At full stretch the robot's elbow runs into a mechanical stop. Your part is the hard half: it sits on the upper arm and meets a polyurethane pad in the elbow housing.

All radii are from the elbow's axis. The arm offers a flat seat, square to that axis, with a 12 mm dowel at radius 154 that stands 20 mm out, and two M12 threads 17 mm to either side of it. The pad is 45 mm wide and 45 high, centred on radius 154, and its face lies in a plane through the axis. At the stop, that plane is 12° from the line through the dowel.

The part travels in a ring channel from radius 125 to 186, 48 mm deep from the seat; the pad stands on the channel's floor. The drive's peak torque is 2,500 N m. It should be replaceable. Ten a year.

A pad wears evenly if the steel meets it flat. So the end that strikes must lie in a plane through the elbow's axis, 12° from the dowel. I mitre both ends that way. The holes would also take the part turned round, so the fitter has to see that its long side faces outward. Nor does one dowel set the angle: the screws' 13.5 mm holes let the part turn 2.5° each way, which is 2 mm over the pad's width. Before he tightens them, he sets both inner corners equally far from the elbow's axis.

Bright square bar of 45 mm matches the pad in width and height, and leaves 3 mm to the channel's floor. Sawn at 12°, it is 56 mm long inside and 75 outside. Its far corners reach radius 180, inside the channel's 186. As the pad stands on the floor, the bar covers 42 mm of its height, and the top and inner edges of the striking end press about 3 mm inside the pad's face. Sharp ones would cut the polyurethane: I round both to 1 mm, and with them the top's long inner edge, so that no point is left where the three meet. The other end is rounded in the same way, so that the inner corners by which the fitter sets the angle stay alike.

The peak torque makes 2,500 / 0.154 = 16.2 kN. Friction under the two M12 takes most of it; if it slipped, the dowel alone would see 143 MPa in shear. C45 is hard enough for that and for the blows. The screw heads are sunk 13 mm, below the top face. Zinc plating protects it.

The model, in build123d:

```python
"""Stop dog of the elbow (J3). Square bar, mitred so that both ends point at the elbow's axis, which lies 154 mm toward -x. The origin is at the dowel, with the arm's seat on z = 0."""

import math
from dataclasses import dataclass
from functools import cache
from build123d import *

STOCK = 3
METRIC = {3: (0.5, 3.4, 5.5, 2.5, 6.5), 4: (0.7, 4.5, 7, 3, 8), 5: (0.8, 5.5, 8.5, 4, 10), 6: (1, 6.6, 10, 5, 11), 8: (1.25, 9, 13, 6, 15),
          10: (1.5, 11, 16, 8, 18), 12: (1.75, 13.5, 18, 10, 20), 16: (2, 17.5, 24, 14, 28), 20: (2.5, 22, 30, 17, 36)}
CUT = Mode.SUBTRACT
UNIT = {"X": Vector(1, 0, 0), "Y": Vector(0, 1, 0), "Z": Vector(0, 0, 1)}


def sign(way):
    return -1 if way[0] == "-" else 1


def toward(way):
    return UNIT[way[-1]] * sign(way)


def point(way, level, at=(0, 0)):
    """The point at that level along an axis; at holds the two other coordinates, in the order x, y, z."""
    k = "XYZ".index(way[-1])
    return Vector(*at[:k], level, *at[k:])


def across(axis, level):
    return Plane({"X": Plane.YZ, "Y": Plane.XZ, "Z": Plane.XY}[axis[-1]].offset(-level if axis[-1] == "Y" else level).location)


def aimed(way, level, at=(0, 0), turn=0):
    """Places a piece with its own z along way."""
    return Plane(point(way, level, at), UNIT["Y" if way[-1] == "X" else "X"], toward(way)).location * Rot(0, 0, turn)


def polar(radius, angle, at=(0, 0)):
    return at[0] + radius * math.cos(math.radians(angle)), at[1] + radius * math.sin(math.radians(angle))


def ring(pcd, count, at=(0, 0), start=None):
    start = 180 / count if start is None else start
    return tuple(polar(pcd / 2, start + 360 * k / count, at) for k in range(count))


def grid(us, vs):
    return tuple((u, v) for u in us for v in vs)


def centred(size):
    return -size / 2, size / 2


def oblong(u0, u1, v0, v1, r=0):
    return (u0 + r, v0 + r, r), (u1 - r, v0 + r, r), (u1 - r, v1 - r, r), (u0 + r, v1 - r, r)


def outline(rounds, inset=0):
    """A face bounded by arcs (u, v, radius) and their tangents, anticlockwise. No radius: a sharp corner; a negative one: hollow."""
    rounds = [(Vector(c[0], c[1]), (c[2] if len(c) > 2 else 0) - inset) for c in rounds]
    if len(rounds) == 1:
        return Face(Wire.make_circle(rounds[0][1], Plane(rounds[0][0])))
    normals = [math.atan2((b - a).Y, (b - a).X) - math.acos((ra - rb) / (b - a).length) for (a, ra), (b, rb) in zip(rounds, rounds[1:] + rounds[:1])]
    edges = []
    for k, (centre, r) in enumerate(rounds):
        rim = lambda angle, c=centre, radius=r: c + Vector(math.cos(angle), math.sin(angle)) * radius
        sweep = (normals[k] - normals[k - 1]) % math.tau - (math.tau if r < 0 else 0)
        if r:
            edges.append(Edge.make_three_point_arc(rim(normals[k - 1]), rim(normals[k - 1] + sweep / 2), rim(normals[k])))
        edges.append(Edge.make_line(rim(normals[k]), rim(normals[k], *rounds[(k + 1) % len(rounds)])))
    return Face(Wire(edges))


def prism(rounds, axis, start, end, inset=0, draft=0, edge=0):
    """An outline carried along an axis. With draft it narrows toward the end, whose edge may be rounded."""
    with BuildPart() as body:
        first = across(axis, start) * outline(rounds, inset)
        if draft:
            loft([first, across(axis, end) * outline(rounds, inset + abs(end - start) * math.tan(math.radians(draft)))], ruled=True)
        else:
            extrude(first, end - start, dir=UNIT[axis[-1]])
        if edge:
            fillet(body.faces().sort_by(Axis((0, 0, 0), UNIT[axis[-1]] * (end - start)))[-1].edges(), edge)
    return body.part


def drum(d, axis, start, end, at=(0, 0), edge=0):
    return prism([(*at, d / 2)], axis, start, end, edge=edge)


def revolved(profile, axis="Z", at=(0, 0)):
    """A closed profile of (diameter, level), turned about an axis."""
    with BuildPart() as body:
        revolve(Face(Wire.make_polygon([point(axis, level, (at[0] + d / 2, at[1])) for d, level in profile])), Axis(point(axis, 0, at), UNIT[axis[-1]]))
    return body.part


@dataclass(frozen=True)
class Turned:
    """A turned body. outside and bore: (diameter, from, to), or with a second diameter for a cone. Outer corners have a lead-in."""
    axis: str
    outside: tuple
    bore: tuple = ()
    lead: float = 0.5

    def line(self, steps, inward):
        corners = []
        for d, start, end, *cone in steps:
            corners += [c for c in ((d, start), (cone[0] if cone else d, end)) if c not in corners[-1:]]
        path = [Vector(d / 2, z) for d, z in [(corners[0][0] + 9 * inward, corners[0][1]), *corners, (corners[-1][0] + 9 * inward, corners[-1][1])]]
        points = []
        for a, b, c in zip(path, path[1:], path[2:]):
            come, go = (b - a).normalized(), (c - b).normalized()
            points += [b - come * self.lead, b + go * self.lead] if self.lead and come.cross(go).Z * inward < -0.99 else [b]
        return [(round(2 * p.X, 3), round(p.Y, 3)) for p in points]

    @property
    def outer(self):
        return self.line(self.outside, -1)

    @property
    def inner(self):
        return self.line(self.bore, 1) if self.bore else [(0, self.outside[0][1]), (0, self.outside[-1][2])]

    def body(self):
        return revolved(self.outer + self.inner[::-1], self.axis)


@dataclass(frozen=True)
class Facing:
    name: str
    way: str
    level: float
    span: tuple
    depth: float = STOCK

    def cuts(self):
        return [prism(oblong(*self.span), self.way, self.level, self.level + sign(self.way) * (self.depth + 1))]


@dataclass(frozen=True)
class Seat:
    """A round face, recess or bore with its floor at level. cored: what is open already; lead: the chamfer of a bore that fits; spigot: what stays in its middle."""
    name: str
    way: str
    level: float
    d: float
    depth: float = STOCK + 0.5
    at: tuple = (0, 0)
    cored: float = 0
    lead: float = 0
    spigot: float = 0

    def cuts(self):
        up = lambda h: self.level + sign(self.way) * h
        mouth = [(self.d, up(self.depth - self.lead)), (self.d + 2 * self.lead, up(self.depth))] if self.lead else [(self.d, up(self.depth))]
        return [revolved([(self.spigot, up(0)), (self.d, up(0)), *mouth, (self.spigot, up(self.depth))], self.way, self.at)]


@dataclass(frozen=True)
class BackFace:
    """A ring face on the far side of a flange, from the diameter d in to a neck."""
    name: str
    way: str
    level: float
    d: float
    neck: float
    width: float = 8

    def cuts(self):
        far = self.level - sign(self.way) * self.width
        return [revolved([(self.neck, self.level), (self.d, self.level), (self.d, far), (self.neck, far)], self.way)]


@dataclass(frozen=True)
class Groove:
    """A retaining ring's groove in the shaft or bore d."""
    axis: str
    d: float
    floor: float
    start: float
    end: float

    def cuts(self):
        mouth = self.d + math.copysign(0.1, self.d - self.floor)
        return [revolved([(mouth, self.start), (self.floor, self.start), (self.floor, self.end), (mouth, self.end)], self.axis)]


@dataclass(frozen=True)
class Pocket:
    name: str
    way: str
    level: float
    span: tuple
    r: float
    depth: float

    def cuts(self):
        return [prism(list(dict.fromkeys(oblong(*self.span, self.r))), self.way, self.level, self.level + sign(self.way) * self.depth)]


@dataclass(frozen=True)
class Holes:
    """Holes with their mouths at level. kind: drill, tap, ream or spot (a spot face); sunk: a counterbore's diameter and depth; lead: the mouth's chamfer."""
    name: str
    way: str
    level: float
    spots: tuple
    d: float
    depth: float
    kind: str = "drill"
    through: bool = False
    sunk: tuple = ()
    lead: float = 0

    @property
    def drill(self):
        return round(self.d - 0.2 * (self.kind == "ream"), 2) if self.kind != "tap" else round(self.d - METRIC[self.d][0] + 0.001, 1)

    @property
    def drilled(self):
        return self.depth + (0.5 if self.through else 2 * METRIC[self.d][0] if self.kind == "tap" else 1.5 * (self.kind == "ream"))

    def cuts(self):
        mouth = [(self.sunk[0], 0), (self.sunk[0], -self.sunk[1]), (self.d, -self.sunk[1])] if self.sunk else [(self.d + 2 * self.lead, 0), *[(self.d, -self.lead)] * bool(self.lead)]
        pilot = [(self.d, -self.depth), (self.drill, -self.depth)] if self.drill != self.d else []
        end = [(self.d, -self.drilled), (0, -self.drilled)] if self.through else [*pilot, (self.drill, -self.drilled), (0, -self.drilled - 0.3 * self.drill * (self.drill < 12))]
        hole = revolved([(0, 0), *mouth, *end])
        return [aimed(self.way, self.level, at) * hole for at in self.spots]

    def threads(self):
        ends = lambda at: {"from": point(self.way, self.level, at), "to": point(self.way, self.level - sign(self.way) * self.depth, at)}
        return [dict(male=False, d=self.d, pitch=METRIC[self.d][0], **ends(at)) for at in self.spots]


def machine(*features):
    """Cuts features from the part that is being built."""
    for kind in (Facing, Pocket, Seat, BackFace, Groove, Holes):
        if cuts := [cut for feature in features if isinstance(feature, kind) for cut in feature.cuts()]:
            add(cuts, mode=CUT)


@cache
def make_screw(m, length, standard="ISO4762"):
    head, key = METRIC[m][2:4]
    with BuildPart() as screw:
        add(revolved([(0, -length), (m - 1, -length), (m, 0.5 - length), (m, 0), (0, 0)]))
        if standard == "ISO4017":
            add(prism(ring(1.5 * m / math.cos(math.pi / 6), 6), "Z", 0, 0.625 * m))
        else:
            top = {"ISO4762": m, "ISO7380": 0.55 * m, "ISO4026": 0}[standard]
            if standard == "ISO4762":
                add(revolved([(0, 0), (head, 0), (head, 0.9 * m), (head - 0.2 * m, m), (0, m)]))
            if standard == "ISO7380":
                add(drum(1.75 * m, "Z", 0, top, edge=0.45 * m))
            add(prism(ring(key * (1.155 if standard == "ISO4762" else 0.8), 6), "Z", top - 0.5 * m, top), mode=CUT)
    return screw.part


FASTENERS = {}  # name: standard, length and the places of its copies


def fitted(name, standard, length, places, shape):
    FASTENERS.setdefault(name, (standard, length, []))[2].extend(places)
    return [place * shape for place in places]


@dataclass(frozen=True)
class Screws:
    """A set of screws. level: the mouth of the tapped holes; way: toward the heads; grip: what they clamp."""
    name: str
    m: int
    length: int
    way: str
    level: float
    spots: tuple
    grip: float
    standard: str = "ISO4762"

    def tapped(self, through=0):
        return Holes(self.name, self.way, self.level, self.spots, self.m, through or self.length - self.grip + 2 * METRIC[self.m][0], "tap", bool(through))

    def ported(self, depth):
        """A plug's thread, and the grease way that goes on from it."""
        return Holes("Grease way", self.way, self.level, self.spots, self.tapped().drill, depth, through=True), self.tapped()

    def passing(self, sunk=0):
        mouth = self.level + sign(self.way) * (self.grip + sunk)
        return Holes(self.name, self.way, mouth, self.spots, METRIC[self.m][1], self.grip + sunk, through=True, sunk=(METRIC[self.m][4], sunk) if sunk else ())

    def on(self, *frames):
        places = [frame * aimed(self.way, self.level + sign(self.way) * self.grip, at) for frame in frames for at in self.spots]
        return fitted(self.name, f"{self.standard} M{self.m}x{self.length}", self.length, places, make_screw(self.m, self.length, self.standard))


@dataclass(frozen=True)
class Dowels:
    """ISO 2338 pins, half their length to each side of a joint face."""
    name: str
    d: int
    length: int
    axis: str
    level: float
    spots: tuple

    def reamed(self, way, play=0):
        return Holes(self.name, way, self.level, self.spots, self.d + play, self.length / 2 + 1, "ream")

    def on(self, frame, way):
        places = [frame * aimed(way, self.level - sign(way) * self.length / 2, at) for at in self.spots]
        return fitted(self.name, f"ISO2338 {self.d}x{self.length}", self.length, places, Turned("Z", ((self.d, 0, self.length),)).body())


def plate(rounds, axis, start, thick, *features, windows=(), edge=0):
    """A flat piece with its windows and holes. edge: the chamfer round outline and windows, on both sides."""
    with BuildPart() as flat:
        extrude(across(axis, start) * outline(rounds), thick, dir=UNIT[axis])
        for window in windows:
            extrude(across(axis, start) * outline(window), thick, dir=UNIT[axis], mode=CUT)
        if edge:
            chamfer(flat.faces().filter_by(Axis((0, 0, 0), UNIT[axis])).edges(), edge)
        machine(*features)
    return flat.part


J3_DOG_HALF = 12
J3_DOG_R = 154
J3_DOG_SIZE = 45
J3_DOG_ROUND = 1  # on the edges that press inside the pad's face, so that they don't cut it
J3_DOG_SCREWS, J3_DOG_DOWEL = Screws("J3 dog screw", 12, 55, "+Z", 0, grid((0,), (-17, 17)), J3_DOG_SIZE - 13), Dowels("J3 dog dowel", 12, 40, "Z", 0, ((0, 0),))
J3_DOG_HOLES = (J3_DOG_SCREWS.passing(13), J3_DOG_DOWEL.reamed("-Z"))

inner, outer = ((x, (J3_DOG_R + x) * math.tan(math.radians(J3_DOG_HALF))) for x in centred(J3_DOG_SIZE))

with BuildPart() as dog:
    add(plate(((inner[0], -inner[1]), (outer[0], -outer[1]), outer, inner), "Z", 0, J3_DOG_SIZE, *J3_DOG_HOLES))
    inside, ends = dog.faces().sort_by(Axis.X)[0], dog.faces().sort_by(Axis.Y)
    # all edges of the inner side but the one on the seat, and the top edge of each end
    fillet([*inside.edges().sort_by(Axis.Z)[1:], *(end.edges().sort_by(Axis.Z)[-1] for end in (ends[0], ends[-1]))], J3_DOG_ROUND)

result = dog.part
```
